To zero a robot's last axis, a sprung pin must drop into a notch in the rim of the turning tool flange, and this piece holds the pin's cartridge. Distances run along the axis from the back of a fixed ring: the ring ends at 23 mm and has a flat 67.5 mm from the axis with M5 threads at 5.5 and 16 mm; the flange's rim, of 62.5 mm radius, runs from 24 to 36 mm, with the notch at 27.5 mm. The cartridge has an M10 thread and a 12 mm body, and its pin works 15 mm below the face that it screws into; tools wider than the flange must still fit in front, and 1,500 are needed a year.

The pin's reach sets the thickness: 62.5 + 15 − 67.5 = 10 mm. So I saw the piece from 20 × 10 mm flat bar and keep the bar's own faces. It needs only two screw holes and one M10 thread, and it is anodised against the spray. 6061 is strong enough, as it carries nothing but a light spring.

It overhangs the ring to reach the notch and passes 5 mm clear of the turning rim. At 35.5 mm long it ends 0.5 mm short of the flange's front face, so a wide tool does not touch it, and 3 mm of metal remain beyond the thread.

Two screws in line stop it from swivelling once they are tight, but they do not place it exactly. Their 5.5 mm holes leave 0.25 mm of play each way, which can put the pin 0.25 + 0.5 × 11.5 / 10.5 = 0.8 mm aside, or 0.7° at the rim. So the screws are tightened only with the axis at its true zero and the pin in the notch, at first and whenever the holder has been off. The controller still holds that zero after a refit; at first, or if it is lost, it is measured at the flange. Zeroing the axis on a holder fitted without this would put the pin's error into the axis. The nearer screw head clears the cartridge's body by a little over 1 mm, so the gauge can be screwed in with the holder in place.

The part in FreeCAD (millimetres):

```python
"""Gauge holder."""

import FreeCAD as App
import Part
from FreeCAD import Vector

CLEAR = {3: 3.4, 4: 4.5, 5: 5.5, 6: 6.6, 8: 9, 10: 11, 12: 13.5, 16: 17.5, 20: 22}  # ISO 273
GAUGE_THREAD = 10
A6_GAUGE_X = 27.5
HOLDER = (35.5, 20, 10)
HOLDER_SCREWS = ((5.5, 0), (16, 0))

length, width, thick = HOLDER
holder = Part.makeBox(length, width, thick, Vector(0, -width / 2, 0))

# screw holes
holes = [Part.makeCylinder(CLEAR[5] / 2, thick, Vector(x, y, 0)) for x, y in HOLDER_SCREWS]

# gauge thread
holes.append(Part.makeCylinder(GAUGE_THREAD / 2, thick, Vector(A6_GAUGE_X, 0, 0)))

result = holder.cut(holes)
Part.show(result)
```
